When power fails, this pin springs up into the path of a lobed steel wheel and stops a robot's motor. Heights are from the mounting plate's top.

- It slides in a bronze bush, bore Ø6.00, from a floor at −9.6 mm to a mouth at +2.7 mm.
- The wheel's lobes lie between 3.26 and 4.78 mm. Up, the pin must stand past them; 2.5 mm lower it must clear them.
- A coil's Ø2 rod, 1.5 g, pushes down on its centre and sets the upper stop at +5 mm.
- Spring: Ø3.8, 16.2 mm free, 0.1 N/mm, standing on the floor. It must give at least 0.35 N with the pin up.
- At full speed a gap between lobes lasts 4 ms. The pin must catch within it.
- Side load from a lobe: 28 N, with impact.
- Any attitude; 18,000 a year.

Speed asks for a light pin, and impact asks for a hard one. It is turned from 42CrMo4, hardened and ground to Ø5.96, so it slides freely in the bush.

At 11.5 mm long it reaches down to −6.5 mm when up, which leaves 9.2 mm guided in the bush. When down, it clears the floor by 0.6 mm and the lobes by 0.76 mm.

A Ø4.2 well, 9.5 mm deep, houses the spring and takes out weight. It leaves the spring 12.6 mm long with the pin up: 3.6 mm × 0.1 = 0.36 N. The pin weighs 1.5 g, so with the rod about 0.55 N moves 3 g. In 4 ms it rises some 1.5 mm, enough to enter the lobes' path.

The well ends 2 mm below the top, so lobes strike solid steel. The top edge stays square, because lobes would ride over a chamfer. The lower edge is chamfered for entry.

The model, in CadQuery:

```python
"""Catch pin."""

import cadquery as cq

SLIP = 0.04
CATCH_D = 6
CATCH_LENGTH = 11.5
SPRING_WELL_D = 4.2
SPRING_WELL = 9.5


def make_catch_pin():
    """z = 0 is the lower end. The top edge is left square: the lobes would ride over a chamfer."""
    r = (CATCH_D - SLIP) / 2
    return (
        cq.Workplane("XY")
        .circle(r)
        .extrude(CATCH_LENGTH)
        .faces("<Z")
        .edges()
        .chamfer(0.3)
        .cut(cq.Workplane("XY").circle(SPRING_WELL_D / 2).extrude(SPRING_WELL))
    )


result = make_catch_pin()
```
